This piece fixes a watertight inlet to a 140 mm square box face with M5 screws on a 124 mm square; 4,000 a year. Heights run forward from the front of a 136.4 mm square sponge gasket, 4 mm thick with an 87 mm round opening, to be squeezed to 2.5 mm and hung by 4.2 mm holes on a 112 mm square. At 12 mm the shroud's flat collar bears, with a notch 8.2 mm wide beyond radius 55 at the top; four 5.6 mm steel sleeves at radius 52.5 (seen from the front, the first 30 degrees above horizontal on the right, then every 90) come through it to 4.55 mm and take M4 screws with 9 mm washers. O-rings of 90 x 2 and 5.5 x 1.5 mm seal collar and sleeves. A loose ring's lip, 117.6 mm in bore, turns between 8.3 and 11.7 mm, and a plate 87.6 mm across, with an 84 mm body behind it, sits from 9.2 to 12 mm and pushes back with 400 N; leaning tips the collar with 50.7 N m.

The back box, the collar and two sizes of O-ring all meet here, so I want one stiff insulating moulding: PA6-GF30 V0, pulled straight. The moulding is hollow behind, with 3 mm walls, thinning to 2.5 mm round the opening and to 1.5 mm under the outer part of the large O-ring's groove, and twelve 1.7 mm ribs that stiffen it against leaning; its strength is to be tested.

- **Panel side:** a rim 1.5 mm wide and four 5 mm studs stand 2.5 mm proud. They meet the panel and stop the sponge at 37 % squeeze; the studs also hold it by its holes.
- **Ring:** a 117 mm boss rises from 8 to 12 mm. It leaves the lip 0.3 mm radially and 0.6 mm in total along the axis.
- **Collar:** a 7.6 mm peg enters the notch. A groove 1.5 mm deep squeezes the 2 mm cord by 25 %, and 8 mm seats squeeze the small rings by 20 %.
- **Sleeves:** the washer faces lie at 4.5 mm, 0.05 behind the ends of the steel, so the screws nip the nylon and then clamp steel.
- **Plate:** its seat is 88.2 mm across and 3 mm deep, with a shoulder behind that takes the push.

CAD program (build123d, mm):

```python
"""Flange."""

from math import radians, tan
from build123d import *

DRAFT, WALL, RIB, ROOT, PLAY = 0.6, 3, 1.7, 0.8, 0.3
SLOPE = tan(radians(DRAFT))
FLANGE_Z = 8
JOINT_Z = 12
COLLAR_Z = 16
SEAT_Z = 9
FLANGE_W, FLANGE_CORNER, FLANGE_EDGE, HOLE_PITCH, HOLE_D = 140, 7, 2.5, 124, 5.5
BOSS_R = 58.5
FLANGE_BORE_R = 42.3
LAND_R = 44
LAND_W = 2.5
STOP_W, STOP_D, STOP_PITCH, STOP_H = 1.5, 5, 112, 2.5  # a rim and four studs meet the panel at 37 % squeeze
ORING_BORE = 90
GROOVE_W = 2.6
GROOVE_H = 1.5
NOTCH_R, NOTCH_W = 55, 8.2
NUT_R = 52.5
NUT_ANGLE = 30
NUT_D = 5.6
WASHER_Z = 4.5
NUT_BOSS_R = 4.8
SEAL_SEAT_D = 8
SEAL_SEAT_H = 2
PLATE_R = 43.8
NUT_PLACES = PolarLocations(NUT_R, 4, NUT_ANGLE, rotate=False).locations
HOLE_PLACES = GridLocations(HOLE_PITCH, HOLE_PITCH, 2, 2).locations
STOP_PLACES = GridLocations(STOP_PITCH, STOP_PITCH, 2, 2).locations
OUTWARD = (Align.MIN, Align.CENTER)


def level(z):
    return Plane.XY.offset(z)


def taper(sketch, z0, z1, mode=Mode.ADD):
    """Extrudes a sketch from z0 to z1, narrowing by the draft."""
    for face in sketch.faces():
        with BuildPart(mode=Mode.PRIVATE) as prism:
            extrude(Pos(Z=z0) * face, z1 - z0, dir=(0, 0, 1))
            draft(prism.faces().sort_by(Axis.Z)[1:-1], Plane((0, 0, z0), z_dir=(0, 0, z1 - z0)), DRAFT)
        add(prism.part, mode=mode)


def boss(r, z0, z1, mode=Mode.ADD):
    """A round boss or cored hole from z0 to z1, narrowing by the draft."""
    add(Solid.make_cone(r, r - abs(z1 - z0) * SLOPE, abs(z1 - z0), Plane((0, 0, z0), z_dir=(0, 0, z1 - z0))), mode=mode)


roof = FLANGE_Z - WALL
with BuildPart() as hollow:  # ribbed back
    with BuildSketch(mode=Mode.PRIVATE) as pan:
        RectangleRounded(FLANGE_W - 2 * WALL, FLANGE_W - 2 * WALL, FLANGE_CORNER - WALL)
    taper(pan, 0, roof)
    fillet(hollow.edges().group_by(Axis.Z)[-1], ROOT)
    boss(BOSS_R - WALL, roof, SEAT_Z)
    boss(LAND_R + LAND_W, SEAT_Z, 0, Mode.SUBTRACT)
    with BuildSketch(mode=Mode.PRIVATE) as ribs:
        with PolarLocations(LAND_R, 12, 15):
            Rectangle(FLANGE_W / 2, RIB, align=OUTWARD)
    taper(ribs, SEAT_Z, 0, Mode.SUBTRACT)
    with BuildSketch(mode=Mode.PRIVATE) as corners:
        with PolarLocations((HOLE_PITCH / 2 + 2) * 2**0.5, 4, 45, rotate=False):
            RectangleRounded(14, 14, 5)
    taper(corners, roof, 0, Mode.SUBTRACT)
    with Locations(*NUT_PLACES):
        boss(NUT_BOSS_R, SEAT_Z, WASHER_Z, Mode.SUBTRACT)
with BuildPart() as flange:
    with BuildSketch(mode=Mode.PRIVATE) as square:
        RectangleRounded(FLANGE_W, FLANGE_W, FLANGE_CORNER)
    taper(square, 0, FLANGE_Z)
    fillet(flange.edges().group_by(Axis.Z)[-1], FLANGE_EDGE)
    with Locations(*HOLE_PLACES):
        boss(HOLE_D / 2, FLANGE_Z, 0, Mode.SUBTRACT)
    chamfer(flange.edges(Select.LAST).group_by(Axis.Z)[-1], 0.3)
    boss(BOSS_R, FLANGE_Z, JOINT_Z)
    add(hollow.part, mode=Mode.SUBTRACT)
    with BuildSketch(mode=Mode.PRIVATE) as rim:  # the panel gasket's stops
        add(square.sketch)
        offset(amount=-STOP_W, mode=Mode.SUBTRACT)
    taper(rim, 0, -STOP_H)
    with Locations(*STOP_PLACES):
        boss(STOP_D / 2, roof, -STOP_H)
    with BuildSketch(mode=Mode.PRIVATE) as peg:  # it ends inside the ring's lip
        with PolarLocations(NOTCH_R + PLAY, 1, 90):
            RectangleRounded(6, NOTCH_W - 2 * PLAY, 0.8, align=OUTWARD)
        Circle(BOSS_R - 0.1, mode=Mode.INTERSECT)
    taper(peg, JOINT_Z, COLLAR_Z)
    # Seat of the 87.6 mm plate, and O-ring groove
    boss(PLATE_R + PLAY, JOINT_Z, SEAT_Z, Mode.SUBTRACT)
    boss(FLANGE_BORE_R, SEAT_Z, 0, Mode.SUBTRACT)
    boss(LAND_R, 0, SEAT_Z - WALL, Mode.SUBTRACT)
    with BuildSketch(level(JOINT_Z)):
        Circle(ORING_BORE / 2 + GROOVE_W)
        Circle(ORING_BORE / 2, mode=Mode.SUBTRACT)
    extrude(amount=-GROOVE_H, mode=Mode.SUBTRACT)
    with Locations(*NUT_PLACES):  # each steel sleeve is sealed by an O-ring of its own
        boss(SEAL_SEAT_D / 2, JOINT_Z, JOINT_Z - SEAL_SEAT_H, Mode.SUBTRACT)
        boss(NUT_D / 2 + 0.25, JOINT_Z, WASHER_Z, Mode.SUBTRACT)

result = flange.part
```
